We need a deck that turns a servo's motor, sensor and lower gear supports into one drop-in unit, 50,000 a year. x is from the case middle, z from the base.

- Case pocket: 37.8 x 17.5, floor at z = 22.3, top at 26.0. The cover above is 37.5 x 17.2 inside. Ribs on its side walls, 1.2 wide and 1.1 deep at x = -4.8 and 4.2, come down to z = 26.0 and hold the deck.
- O-ring between case and cover, 0.8 cord: it lies round the deck in a rebate of the case, 1.0 wide, from z = 25.4 to 26.0.
- Motor, x = 10.15: face at z = 22.3, nose 6 x 0.8, M1.6 screws at y = ±5.5, pinion 3.54 across up to z = 25.45.
- First wheel, x = 0.85: 16.2 across, z = 24.5 to 25.3, meshing with that pinion. Its pin stands in a 6 mm bush below z = 24.15, with about 300 N sideways.
- Second gear, over the motor: a bell of 7.7 bore with a 15.6 rim, open below, from z = 25.65 to 29.8. Its pivot bush, 5 x 2.4, has its mouth at z = 29.45.
- Output bearing, x = -10.25: 11 x 3, top at z = 24.15, 350 N sideways.
- Potentiometer under it: face at z = 19.95, 5 mm pilot, 1.4 mm screws at y = ±7.

The second gear's bush has to stand directly above the motor's pinion, which decides the shape. A tower rises inside the bell, 7.2 mm across at its foot, so at least 0.25 mm stays free all round. Under its roof the tower is open on one side, where the first wheel reaches the pinion. The mould's lower half forms that window up through the plate, so no slide is needed.

Glass-filled PA6 suits the many seats. The plate is 1.85 mm thick and fits the pocket with 0.05 mm a side, and a lip above it centres the cover. The recess for the first wheel is 2.5 mm longer than the wheel needs, so the wheel can be set down beside the tower and slid under the roof.

The bearing sits in a 14 mm boss with 1.5 mm of wall. Ribs grip its ring by 0.09 mm on the diameter, and the floor is relieved to clear the inner ring.

The model, in CadQuery:

```python
"""Gear deck. Carries motor, potentiometer, gears and lower bearing. Its side is the inner wall of the groove for the O-ring between case and cover."""

import math
import cadquery as cq

CASE_L = 40.5
CASE_W = 20.2
WALL = 1.5
BAY_L, BAY_W = CASE_L - 2 * WALL, CASE_W - 2 * WALL
UPPER_SEAM = 26.0
DRAFT = 0.5
PLAY = 0.05  # on the diameter or width, round spigots and lips
LEAD_IN = 0.3
JOINT_OUT = 0.15  # the pocket at each end of the middle case is this much wider than the bay, a side
# gears: module, teeth, shift, backlash, topping
MOTOR_PINION, WHEEL_1 = (0.3, 9, 0.5, 0, 0.1), (0.3, 53, -0.5, 0.06, 0)
WHEEL_2 = (0.3, 49, 0.563, 0.06, 0.1)
OUTPUT_X = -CASE_L / 2 + 10
CENTRE_X = OUTPUT_X + 11.1
MOTOR_X = CENTRE_X + WHEEL_1[0] * (MOTOR_PINION[1] + WHEEL_1[1]) / 2
END_PLAY, TIP_GAP = 0.15, 0.2  # along each shaft; round each wheel
GEAR_GAP = END_PLAY + 0.2  # between gears that pass each other: 0.2 is left when a shaft has floated
WHEEL_1_T = 0.8
WHEEL_2_T = 1.2
OUTPUT_WHEEL_T = 4.6
WHEEL_1_Z = 24.5
WHEEL_2_Z = WHEEL_1_Z + WHEEL_1_T + GEAR_GAP
OUTPUT_Z = WHEEL_2_Z + WHEEL_2_T + GEAR_GAP
WHEEL_3_Z = OUTPUT_Z + OUTPUT_WHEEL_T + GEAR_GAP
BELL_WEB = 2.0
BELL_TOP = WHEEL_3_Z - GEAR_GAP
PINION_2_Z = BELL_TOP - BELL_WEB - GEAR_GAP
PRESS = 0.03
BUSH_D = 5.0
BUSH_L = 2.4
DECK_BUSH_D = 6.0
LOWER_BEARING = (5, 11, 3, 6.9)
LOWER_BEARING_Z = WHEEL_1_Z - GEAR_GAP - LOWER_BEARING[2]
CRUSH_RIBS, CRUSH_R, CRUSH = 24, 0.4, 0.09  # ribs in the bearing's seat grip its outer ring by this much on the diameter
WALL_RIB_XS = (-4.8, 4.2)
WALL_RIB_T = 1.2
CORNER_CUT = 4.9
POCKET_R = 2.1
DECK_Z, DECK_FLOOR, DECK_RIM, DECK_LIP_TOP = 22.3, WHEEL_1_Z - GEAR_GAP, 1.6, OUTPUT_Z - GEAR_GAP
TOWER_D, TOWER_BORE = 7.2, 3.9
WHEEL_1_SLIDE = 2.5  # the first gear is set down this far off its place, and slid in under the tower's roof
SEAT_BOSS_D, SEAT_FLOOR, RELIEF_D, RELIEF_H = 14, 1.2, 8.6, 0.3  # the lower bearing's seat; the relief clears its inner ring
POT_Z, POT_BOSS_D = LOWER_BEARING_Z - SEAT_FLOOR, 3.0
MOTOR_SCREW_Z, MOTOR_SCREW_RECESS = DECK_Z + 1.6, 3.5
MOTOR_NOSE = (6, 0.8)
NOSE_PLAY = 0.02
MOTOR_SCREW_HOLE = 1.8
MOTOR_SCREW_Y = 5.5
POT_PILOT = (5, 0.8)
POT_EAR_Y = 7.0
POT_SCREW_L = 4
POT_SCREW_PILOT = 1.15


def level(z, x=0):
    return cq.Workplane("XY", origin=(x, 0, z))


def funnel(d, lead_in=LEAD_IN, angle=90):
    """The lead-in of a bore of d: its mouth lies at z = 0, and it narrows toward +z."""
    return cq.Workplane(obj=cq.Solid.makeCone(d / 2 + lead_in, d / 2, lead_in / math.tan(math.radians(angle / 2))))


def tip_d(gear):
    module, teeth, shift, _, topping = gear
    return module * (teeth + 2 + 2 * shift - 2 * topping)


WINDOW_FACE_X = CENTRE_X + tip_d(WHEEL_1) / 2 + TIP_GAP  # the tower is open on this side for the first wheel


def bay_outline(out=0):
    """The inside of the case between its solid corners, widened by out."""
    return (
        cq.Sketch()
        .rect(BAY_L + 2 * out, BAY_W + 2 * out)
        .vertices()
        .chamfer(CORNER_CUT + out * (2 - math.sqrt(2)))
        .reset()
        .vertices()
        .fillet(POCKET_R + out)
        .reset()
    )


def tower_window():
    """The opening under the tower's roof, through which the first wheel reaches the motor's pinion."""
    height = WHEEL_2_Z - DECK_Z
    return (
        level(DECK_Z, MOTOR_X)
        .circle(TOWER_D / 2 + PLAY)
        .extrude(height)
        .cut(level(DECK_Z, WINDOW_FACE_X).box(2 * TOWER_D, 2 * TOWER_D, height, centered=(False, True, False)))
        .union(level(DECK_Z, MOTOR_X).circle(TOWER_BORE / 2).extrude(height))
    )


ribs_x, ribs_apart = sum(WALL_RIB_XS) / 2, WALL_RIB_XS[1] - WALL_RIB_XS[0]
deck = (
    level(DECK_Z)
    .placeSketch(bay_outline(JOINT_OUT - PLAY))
    .extrude(UPPER_SEAM - DECK_Z)
    .faces("<Z")
    .edges()
    .chamfer(LEAD_IN)
)
# the lip that locates the top cover
deck = deck.union(level(UPPER_SEAM).placeSketch(bay_outline(-PLAY / 2)).extrude(DECK_LIP_TOP - UPPER_SEAM))
deck = deck.faces(">Z").edges().chamfer(LEAD_IN)
for z, length in ((UPPER_SEAM, ribs_apart + 2 * WALL_RIB_T), (DECK_FLOOR, ribs_apart - WALL_RIB_T)):  # seats for the cover's ribs; between them the first wheel passes, and the ring runs straight
    deck = deck.cut(level(z, ribs_x).box(length, CASE_W, DECK_LIP_TOP, centered=(True, True, False)))

# the grease tray
wheel_1_d = tip_d(WHEEL_1) + 2 * TIP_GAP
tray = (
    level(DECK_FLOOR)
    .placeSketch(bay_outline(-DECK_RIM))
    .extrude(DECK_LIP_TOP - DECK_FLOOR)
    .union(
        level(DECK_FLOOR, CENTRE_X - WHEEL_1_SLIDE / 2)
        .slot2D(WHEEL_1_SLIDE + wheel_1_d, wheel_1_d)
        .extrude(DECK_LIP_TOP - DECK_FLOOR)
    )
)
deck = deck.cut(tray)
deck = deck.cut(level(WHEEL_2_Z - GEAR_GAP, MOTOR_X).circle(tip_d(WHEEL_2) / 2 + TIP_GAP).extrude(DECK_LIP_TOP))

# the lower bearing's seat, and bosses for the potentiometer's screws
seat_h = DECK_Z + LEAD_IN - POT_Z
seat = (
    level(POT_Z, OUTPUT_X)
    .circle(SEAT_BOSS_D / 2)
    .extrude(seat_h)
    .union(level(POT_Z, OUTPUT_X).slot2D(2 * POT_EAR_Y + POT_BOSS_D, POT_BOSS_D, 90).extrude(seat_h))
)
deck = deck.union(seat)

deck = deck.union(level(DECK_FLOOR, MOTOR_X).circle(TOWER_D / 2).extrude(PINION_2_Z - DECK_FLOOR, taper=2 * DRAFT))
deck = deck.cut(tower_window())

for x, d, top, depth in (
    (OUTPUT_X, LOWER_BEARING[1] + PLAY, DECK_FLOOR, LOWER_BEARING[2]),
    (CENTRE_X, DECK_BUSH_D - PRESS, DECK_FLOOR, DECK_FLOOR - DECK_Z),
    (MOTOR_X, BUSH_D - PRESS, PINION_2_Z, BUSH_L),
):
    deck = deck.cut(level(top, x).circle(d / 2).extrude(-depth))
    deck = deck.cut(funnel(d, TIP_GAP).rotate((0, 0, 0), (1, 0, 0), 180).translate((x, 0, top)))

deck = deck.union(
    level(LOWER_BEARING_Z, OUTPUT_X)
    .polarArray((LOWER_BEARING[1] - CRUSH) / 2 + CRUSH_R, 0, 360, CRUSH_RIBS)
    .circle(CRUSH_R)
    .extrude(LOWER_BEARING[2] - LEAD_IN)
)
deck = deck.cut(level(LOWER_BEARING_Z, OUTPUT_X).circle(RELIEF_D / 2).extrude(-RELIEF_H))

for x, z, d, depth in (
    (MOTOR_X, DECK_Z, MOTOR_NOSE[0] + NOSE_PLAY, MOTOR_NOSE[1] + TIP_GAP),
    (OUTPUT_X, POT_Z, POT_PILOT[0] + PLAY, SEAT_FLOOR),
):
    deck = deck.cut(level(z, x).circle(d / 2).extrude(depth))
    deck = deck.cut(funnel(d).translate((x, 0, z)))

deck = deck.cut(
    level(POT_Z, OUTPUT_X)
    .pushPoints([(0, -POT_EAR_Y), (0, POT_EAR_Y)])
    .circle(POT_SCREW_PILOT / 2)
    .extrude(POT_SCREW_L + TIP_GAP, taper=DRAFT)
)
motor_screws = level(MOTOR_SCREW_Z, MOTOR_X).pushPoints([(0, -MOTOR_SCREW_Y), (0, MOTOR_SCREW_Y)])
deck = deck.cut(motor_screws.circle(MOTOR_SCREW_HOLE / 2).extrude(DECK_Z - MOTOR_SCREW_Z, combine=False))
deck = deck.cut(motor_screws.circle(MOTOR_SCREW_RECESS / 2).extrude(WHEEL_2_Z - MOTOR_SCREW_Z, combine=False))

result = deck
```
